A fogger's cabinet has an opening in its front wall, 226 × 104 mm with 8 mm corners, through which hoses and leads are joined. We need the part that closes it and carries the control board; 200 a year.

Datum: the opening's centre, x to the robot's right, z up. The plastic wall has M3 inserts at x = -113, 0 and 113, z = ±58. The board, 100 × 80 mm, stands 14 mm behind your part on M3 standoffs at x = -7 and 83, z = -39 and 31. Two panel sockets with M16 threads face out at x = -62 and -94, z = -4, straight above the leads coming from the base. A small folded aluminium roof is to be welded on inside, above the board.

Disinfectant may splash both sides. It has to come off with everything on it.

Board and sockets should come out together, so one flat plate carries both. A 2 mm 5052 aluminium sheet is stiff enough, resists the splashes under powder coating, and takes the welded aluminium roof. Laser cutting is the only forming step.

The outline is 250 × 128 mm, 12 mm larger than the opening on every side. That margin gives a sealing strip its width and puts the screws in the middle of it above and below. Their six holes are 3.9 mm, because inserts in a plastic wall stray a little.

Four 4.2 mm holes take pressed-in standoffs for the board, so there are no loose nuts behind it. The sockets get 16.2 mm holes. Their 32 mm spacing leaves almost 16 mm of metal between them.

The part in build123d (millimetres):

```python
"""Service plate. Carries the fogger's control board and the sockets for the base's two leads.

Drawn flat: x is the robot's right and y is the height above the floor, so the opening's centre lies at (0, 478).
z = 0 is the outer face, and +z points into the cabinet.
"""

from build123d import *

THICK = 2
CLEAR = {3: 3.4, 4: 4.5, 5: 5.5, 6: 6.6}
CLINCH = {3: (4.2, 6.3, 1.5), 4: (5.4, 7.9, 2), 5: (6.4, 8.7, 2), 6: (8.7, 11, 4)}  # shank, body, height
BUTTON_HOLE = 16.2
GLAND_AT = [(-62, 215), (-94, 215)]
FOG_X = 38
FOG_Z = 474
FOG_HOLES = [(x, y) for x in (-45, 45) for y in (-35, 35)]
SERVICE_Z, SERVICE_W, SERVICE_H, SERVICE_LAP = 478, 226, 104, 12  # the opening in the front wall: its centre's height, width and height, and the plate's lap over its edge
SERVICE_SCREWS = [(x, SERVICE_Z + way * (SERVICE_H + SERVICE_LAP) / 2) for x in (-SERVICE_W / 2, 0, SERVICE_W / 2) for way in (-1, 1)]
CUT = Mode.SUBTRACT


def about(centre, spots):
    return [(centre[0] + x, centre[1] + y) for x, y in spots]


SERVICE_PLATE = (SERVICE_W + 2 * SERVICE_LAP, SERVICE_H + 2 * SERVICE_LAP, 6)
FOG_STANDOFFS, FOG_SOCKETS = about((FOG_X, FOG_Z), FOG_HOLES), [(x, FOG_Z) for x, _ in GLAND_AT]

with BuildPart() as plate:
    with BuildSketch():
        with Locations((0, SERVICE_Z)):
            RectangleRounded(*SERVICE_PLATE)
        for spots, d in ((SERVICE_SCREWS, CLEAR[3] + 0.5), (FOG_STANDOFFS, CLINCH[3][0]), (FOG_SOCKETS, BUTTON_HOLE)):
            with Locations(*spots):
                Circle(d / 2, mode=CUT)
    extrude(amount=THICK)

result = plate.part
```
